- One side wall of the hollow column in a harvester head. Its lower end also closes a chain-oil tank, from z 212 to 323.
- Datum: y from the column's front face, z from the floor.
- Fits between a front plate ending at y 20 and a back plate starting at y 203, and between a deck at z 212 and a shelf at z 950.
- Carries one end of a 30 mm pin at y 56, z 620. The pin's load, up to about 8 kN, is shared with the opposite wall.
- A moving link crosses behind y 159, between z 852 and 892.
- Shares a bending moment of 9.2 kN m with the opposite wall.
- Washed by rain and sap; welded all round. Quantity: 200 a year.

A flat plate does all of this: 10 mm S355, laser-cut and welded in.

The link decides the weakest section. I notch the rear edge back to y 154 from z 832 upward, which leaves about 5 mm in front of the link and 20 mm under it. The wall is then 134 mm deep. If the two walls carried the whole moment without the front and back plates, the stress would be 9,200,000 / (2 × 10 × 134² / 6) = 154 MPa, under half the yield of S355. The notch's inner corner is rounded to 12 mm to spare it a crack.

The pin's hole is bored after welding, together with the opposite wall, so that the pin runs square. It lies well above the oil. Below z 323 the plate has no opening at all, and a continuous weld makes it tight.

CAD program (OpenSCAD, mm):

```openscad
// Left column side, drawn lying flat: x is the brief's y, y is the brief's z, and z runs through the thickness.

$fn = 96;

SMALL_PIN = 30;
FRONT_T = 20;
COLUMN_T = 10;
BACK_Y = 203;
SHELF_Z = 950;
DECK_Z = 197;
DECK_T = 15;
DECK_TOP = DECK_Z + DECK_T;
MEASURE_PIVOT = [56, 620];

NOTCH = [154, 832];
NOTCH_R = 12;

module outline() {
    offset(r = -NOTCH_R) offset(delta = NOTCH_R)
        polygon([
            [FRONT_T, DECK_TOP],
            [BACK_Y, DECK_TOP],
            [BACK_Y, NOTCH[1]],
            NOTCH,  // notched for the timing link
            [NOTCH[0], SHELF_Z],
            [FRONT_T, SHELF_Z]
        ]);
}

linear_extrude(height = COLUMN_T)
    difference() {
        outline();
        translate(MEASURE_PIVOT) circle(d = SMALL_PIN);
    }
```
